Design the arm that carries one motor of a small four-rotor aircraft; 1,200 are needed a year. Four arms meet at the craft's centre at 90° to each other, between two plates that reach 40 mm out. From that centre, along the arm, M3 bolts pass at 12 and 33 mm and an M3 board screw at 21.6 mm. The motor's axis is at 117.5 mm. Its foot takes four M3 screws on a cross, turned 45° to the arm, with one pair 16 mm apart and the other 19 mm; its shaft ends 2 mm below the foot with a 6 mm clip, and its 27.4 mm bell needs a guard. A 13.4 x 29 mm speed controller rests midway and sheds heat into the arm. The motor lifts 10 N; a landing may push up with 200 N and must leave no bend. A pilot must be able to remove one arm without dismantling the others.

The 200 N landing decides the section. I rout the arm from 4 mm 7075-T6 sheet, 19.5 mm wide, then tumble and anodise it. At the outer bolt hole 16.4 mm of width remains, a modulus of 43.7 mm³. With a lever of 84.5 mm and a yield near 500 N/mm², it bends at 260 N. The aluminium also spreads the controller's heat.

The root is cut to a blunt 90° point, so neighbouring arms butt and hold each other square, with about 0.06 mm of play. A 3.1 mm slot, open at the root, straddles the inner bolt and the board screw. Only the outer bolt must come out before the arm slides away.

The motor pad has a radius of 15.5 mm, 1.8 mm more than the bell. Four short slots take either screw spacing, and a 7.5 mm hole clears the shaft's clip. Three notches in the pad's edge are 2.6 mm wide, enough for a 2.5 mm cutter. Two small spurs stand on the sides.

The part in CadQuery (millimetres):

```python
"""Arm."""

from math import cos, radians, sin
import cadquery as cq

ARM_T = 4
M3_HOLE = 3.1  # close, so that the arms can't shift
DIAGONAL = 235
MOTOR_U = DIAGONAL / 2
ARM_W = 19.5
ROOT_TIP = 3  # neighbouring roots butt along lines at 45° to the arm
ROOT_PLAY = 0.04
SPUR_U = 77.5
SPUR_BASE = 7
SPUR_H = 4.6
FLARE_U = 100
PAD_R = 15.5
FLARE_ANGLE = 20
NOTCH_W = 2.6
NOTCH_DEEP = 1.8
CLIP_HOLE = 7.5  # room for the shaft's clip
FOOT_PITCHES = (16, 19)  # standard motor foot, four M3 on a cross
ARM_BOLTS_U = (12, 33)
STACK_PITCH = 30.5  # standard flight controller hole square


def polar(r, angle):
    return r * cos(radians(angle)), r * sin(radians(angle))


def flipped(corners):
    """The other side of an outline, in running order."""
    return [(x, -y) for x, y in reversed(corners)]


def corners_between(u0, u1):
    """Selects the edges whose centres lie between two distances along the arm."""
    return cq.selectors.BoxSelector((u0, -ARM_W, -1), (u1, ARM_W, ARM_T + 1))


STACK_U = STACK_PITCH / 2 / cos(radians(45))

half = ARM_W / 2
along, across = polar(PAD_R, 90 + FLARE_ANGLE)
left = [(ROOT_TIP, ROOT_TIP - ROOT_PLAY), (half + ROOT_PLAY, half),
        (SPUR_U - SPUR_BASE / 2, half), (SPUR_U, half + SPUR_H), (SPUR_U + SPUR_BASE / 2, half),
        (FLARE_U, half), (MOTOR_U + along, across)]
arm = (
    cq.Workplane("XY")
    .polyline(left + flipped(left)).close()
    .extrude(ARM_T)
    .edges("|Z").edges(corners_between(SPUR_U - SPUR_BASE, SPUR_U + SPUR_BASE)).fillet(1.2)
    .edges("|Z").edges(corners_between(FLARE_U - 1, FLARE_U + 1)).fillet(12)
)

motor = cq.Workplane("XY", origin=(MOTOR_U, 0, 0))
pad = motor.circle(PAD_R).extrude(ARM_T)
notches = (  # notches in the motor guard
    motor.polarArray(PAD_R, -90, 180, 3)
    .slot2D(2 * NOTCH_DEEP, NOTCH_W)
    .extrude(ARM_T)
)
clip_hole = motor.circle(CLIP_HOLE / 2).extrude(ARM_T)
feet = (  # slots take the motor's feet either way round
    motor.polarArray(sum(FOOT_PITCHES) / 4, 45, 360, 4)
    .slot2D((FOOT_PITCHES[1] - FOOT_PITCHES[0]) / 2 + M3_HOLE, M3_HOLE)
    .extrude(ARM_T)
)
bolt_hole = cq.Workplane("XY").center(ARM_BOLTS_U[1], 0).circle(M3_HOLE / 2).extrude(ARM_T)
# Forked round the inner bolt and the stack screw: with these slack and the outer bolt out, the arm slides off
fork = cq.Workplane("XY").slot2D(2 * STACK_U + M3_HOLE, M3_HOLE).extrude(ARM_T)

result = arm.union(pad).cut(notches).cut(clip_hole).cut(feet).cut(bolt_hole).cut(fork)
```
